- Sets a rubber track's tension: turned by hand with a spanner, it moves a captive nut that pushes the idler forward through a spring.
- Datum: the inner face of a fixed thrust plate, 10 mm thick, with a 21 mm hole. The spanner reaches the screw only from the plate's outer side.
- The M20 nut is 29 mm long. Its near face travels from 16 mm to 76 mm from the datum.
- Past the nut the screw runs inside a spring with a 26 mm bore, free to 220 mm from the datum.
- Thrust: up to 9.6 kN, pushing the screw against the plate.
- The setting must hold under vibration.
- It works in grease, inside a tube; the outer end sees mud.
- Quantity: 120 a year.

The thrust runs from the nut along the screw into the plate, so the screw needs a collar inside the plate and a way to turn it from outside.

It is turned from C45 bar. The collar is 32 mm across and 8 thick, well over the 21 mm hole. Next to it a 16 mm relief, 6 mm wide, lets the thread run out. Together they take 14 mm, so the nut can come back to 16. The relief is also the weakest section: 9.6 kN on 201 mm² is 48 MPa in compression.

The thread reaches 125 mm. With the nut furthest out, its far end is at 76 + 29 = 105 mm, so it stays fully engaged.

Outside, a 24 mm M20 stem passes the 10 mm plate and takes a thin locknut, which pinches the plate against the collar and holds the setting. A milled 13 mm square at the end takes the spanner. Black oxide and grease protect the steel without filling the threads.

The model, in CadQuery:

```python
"""Tension screw. z = 0 is the collar's thrust face; the long thread points to -z."""

import cadquery as cq

TENSION_THREAD, TENSION_L, TENSION_RELIEF = 20, 125, (16, 6)
COLLAR_D, COLLAR_T, STEM_D, STEM_L, SQUARE, SQUARE_L = 32, 8, 20, 24, 13, 13


def turned(*outline):
    """A body of revolution about z, from its (radius, z) corners."""
    return cq.Workplane("XZ").polyline(outline).close().revolve(360, (0, 0), (0, 1))


thread, relief, collar, stem = TENSION_THREAD / 2, TENSION_RELIEF[0] / 2, COLLAR_D / 2, STEM_D / 2
neck, end = -COLLAR_T - TENSION_RELIEF[1], STEM_L + SQUARE_L

part = turned((0, -TENSION_L), (thread - 2, -TENSION_L), (thread, 2 - TENSION_L), (thread, neck), (relief, neck), (relief, -COLLAR_T), (collar, -COLLAR_T),
              (collar, 0), (stem, 0), (stem, STEM_L - 1.5), (stem - 1.5, STEM_L), (stem - 1.5, end - 1), (stem - 2.5, end), (0, end))
around_square = cq.Workplane("XY").workplane(offset=STEM_L).circle(collar).rect(SQUARE, SQUARE).extrude(SQUARE_L)

result = part.cut(around_square)
```
